- Job: the fixed half of the hard stop on a robot's swivel axis. A cast lug on the turning part runs against it from either side.
- Datum: the floor of a machined seat, 32 mm across and 3 mm deep, at the bottom of a 56 mm round pocket in the iron base, 138 mm from the swivel axis. Below the floor lie 45 mm of solid iron.
- The lug's underside passes 32 mm above the floor. Other turning parts pass at 47 mm, and nothing may touch them.
- A urethane buffer, 28 mm outside and 45 long, goes round the part and stands on the floor; its bore is made to suit.
- Load: the drive's peak of 690 N m, with a factor of three and no lasting bend. A runaway brings 520 J once; the part may then bend, but must still stop the arm.
- 1500 a year, in a dusty, damp hall.

At 138 mm the peak torque is 690 / 0.138 = 5.0 kN, so the pin must stay straight under 15 kN. It can stand 45 mm above the floor, 2 mm under the parts that pass. The lug then meets its top 13 mm, on average 38.5 mm up.

With 20 mm diameter the section modulus is 789 mm³, and 15 kN gives 732 MPa. Quenched and tempered 42CrMo4 yields at about 750 in this size; mild steel would bend.

Toughness matters as much. Fully yielded, the pin resists with about 1 kN m, so 520 J bend it some 30°. Its tip still stands about 39 mm high, above the lug's underside. That is to be tested.

I turn it from bar and grind it to 20.03 mm, for a press fit in a 20 mm reamed hole. It sits 35 mm deep, so it is 80 long. Both ends have a 0.5 mm lead-in, and it is blackened.

The model, in FreeCAD:

```python
"""Stop pin, upright; z = 0 is its lower end, 35 mm below the floor that it stands out of."""

import FreeCAD as App
import Part
from FreeCAD import Vector

LEAD_IN = 0.5
STOP_PIN = (20.03, 80)  # diameter, length

d, length = STOP_PIN
piece = Part.makeCylinder(d / 2, length, Vector(0, 0, 0), Vector(0, 0, 1))

# a lead-in on the rim of each end
rims = [e for e in piece.Edges if isinstance(e.Curve, Part.Circle)]
piece = piece.makeChamfer(LEAD_IN, rims)

result = piece
Part.show(result)
```
